Two cheeks hang square from the head of a small jumping robot and stop its leg link in the shut position. Each cheek is a film with one of these skins on either face.

Datum: where the cheek's fold axis crosses the link's hinge axis; x rearward along the fold, d downward from it.

- The shut link lies 50° below the head. Its underside meets the cheek along the line x = 0.28 - 0.84 d.
- Stop load: about 0.12 N mm about the hinge, shared by two cheeks. This position sets the robot's trigger, so it must repeat.
- The head's edge has teeth 0.2 wide at x = 1.4, 2.0 and 2.6, and is solid from x = 0.65 to 0.9 and from 3.1 on. All of it must clear during a 90° fold.
- Keep 0.1 mm back from the fold axis.
- The finest cut available is 0.15 mm wide.
- 80 a year.

The front edge is the working surface. It slopes at 50° so that the shut link lies along it instead of touching at a point, and it reaches 1.15 mm down. After the notch at the fold, about 0.9 mm of edge is left to bear on. The load there is around a tenth of a newton, so wear is no concern.

The material is phenolic laminate 0.2 mm thick, cut flat by laser. The cut sets the stop angle directly, with nothing to adjust.

Along the fold, notches 0.4 mm wide pass the head's 0.2 mm teeth with 0.1 mm on each side. They reach 0.45 mm down from the fold axis, which is 0.35 mm into the skin. Toward the front, one long notch to x = 1.0 clears the solid part of the head's edge. Four teeth remain, the last flush with the rear end at x = 3.0. The notches' inside corners have a radius of 0.08 mm, which a 0.15 mm cut can follow.

CAD program (CadQuery, mm):

```python
"""Cheek skin, drawn flat from the brief's datum; y is the brief's d, so +y points down on the robot."""

import math
import cadquery as cq

SKIN = 0.2
BOND = 0.025
FILM = 0.025
CORE = FILM / 2 + BOND  # from the middle of the film to a skin
FACE = CORE + SKIN  # and to the outside
FOLD = 50  # the shut link hangs below the plane of the head
TOOTH_PITCH = 0.6  # coarse enough for the laser's kerf
NOTCH_W = 0.4  # 0.2 wider than the tooth that swings through it
CHEEK_NOTCH = 0.45
TOOTH_GAP = 0.1  # from the fold's axis to the tips of the teeth: the film bends between them and the kerf passes
NOOK = 0.08  # inside corners clear the kerf
CHEEK_TEETH = [1.1 + k * TOOTH_PITCH for k in range(4)]  # a cheek's, from the hinge
CHEEK_L, CHEEK_H = 3.0, 1.15


def sin(degrees):
    return math.sin(math.radians(degrees))


def tan(degrees):
    return math.tan(math.radians(degrees))


def fold_radius(angle):
    """The film's inner radius in a fold: it bends evenly from teeth to teeth."""
    return 2 * TOOTH_GAP / math.radians(angle) - FILM / 2


def fold_gain(angle):
    """How much further each panel lies from the fold's sharp corner than it lay from its line."""
    return (fold_radius(angle) + FILM / 2) * tan(angle / 2) - TOOTH_GAP


STOP_X = FACE / sin(FOLD) - fold_gain(FOLD) - fold_gain(90) / tan(FOLD)  # the shut link lies on the cheeks' slanted edges
CHEEK_EDGE = [(STOP_X - TOOTH_GAP / tan(FOLD), TOOTH_GAP), (CHEEK_L, TOOTH_GAP), (CHEEK_L, CHEEK_H), (STOP_X - CHEEK_H / tan(FOLD), CHEEK_H)]

notches = (
    cq.Workplane("XY")
    .pushPoints([(x - TOOTH_PITCH / 2, 0) for x in CHEEK_TEETH[1:]])
    .rect(NOTCH_W, 2 * CHEEK_NOTCH)
    .extrude(SKIN)
    .edges("|Z")
    .fillet(NOOK)
)
hinge_notch = (
    cq.Workplane("XY")
    .rect(2 * CHEEK_TEETH[0] - TOOTH_PITCH + NOTCH_W, 2 * CHEEK_NOTCH)
    .extrude(SKIN)
    .edges("|Z")
    .fillet(NOOK)
)

result = cq.Workplane("XY").polyline(CHEEK_EDGE).close().extrude(SKIN).cut(notches).cut(hinge_notch)
```
